- Function: carries hydraulic oil between a speed valve and an elbow under a grinder's saddle.
- Both ends go into cutting-ring fittings for 12 mm tube (ISO 8434-1, L12). The fittings face each other on one axis, and their inner seats are 163 mm apart.
- The fittings are bored about 9 mm.
- Flow up to 19 l/min, in both directions.
- Pressure 20 bar, relief valve at 25 bar.
- A second line runs parallel, 40 mm from axis to axis.
- Oil mist and some coolant outside.
- Yearly need: 300.

Two facing fittings 163 mm apart call for a straight piece of 12 mm steel tube, sawn square to 163 mm and deburred. A bend would add work and gain nothing.

The wall is the one real choice. At 25 bar even 1 mm would hold. I take 1.5 mm, which gives a 9 mm bore that matches the fittings, so the oil meets no real step. It also leaves more metal behind the place where the cutting ring bites in. The hoop stress is 2.5 x (6² + 4.5²) / (6² - 4.5²) = 9 MPa.

At 19 l/min the oil runs at 5 m/s. That is brisk, but acceptable over such a short length.

Mild steel is soft enough for the ring to bite, and zinc plating protects the outside against coolant.

The model, in CadQuery:

```python
"""Short link pipe."""

import cadquery as cq


def about(centre, size):
    return centre - size / 2, centre + size / 2


TABLE_Y = 355
THROTTLE_AT = (-171, 74, 922)
PORT_Y = THROTTLE_AT[1] + 40
PORT_OFFSET = 42
LINE_D = 12
LINE_BORE = 9
PIPE_SEAT = 12
LINES_Y = about(TABLE_Y, 2 * PORT_OFFSET)
LINK_PIPES = [y - PORT_Y - 3 * PIPE_SEAT for y in LINES_Y]

length = LINK_PIPES[0]

result = cq.Workplane("XY").circle(LINE_D / 2).circle(LINE_BORE / 2).extrude(length)
```
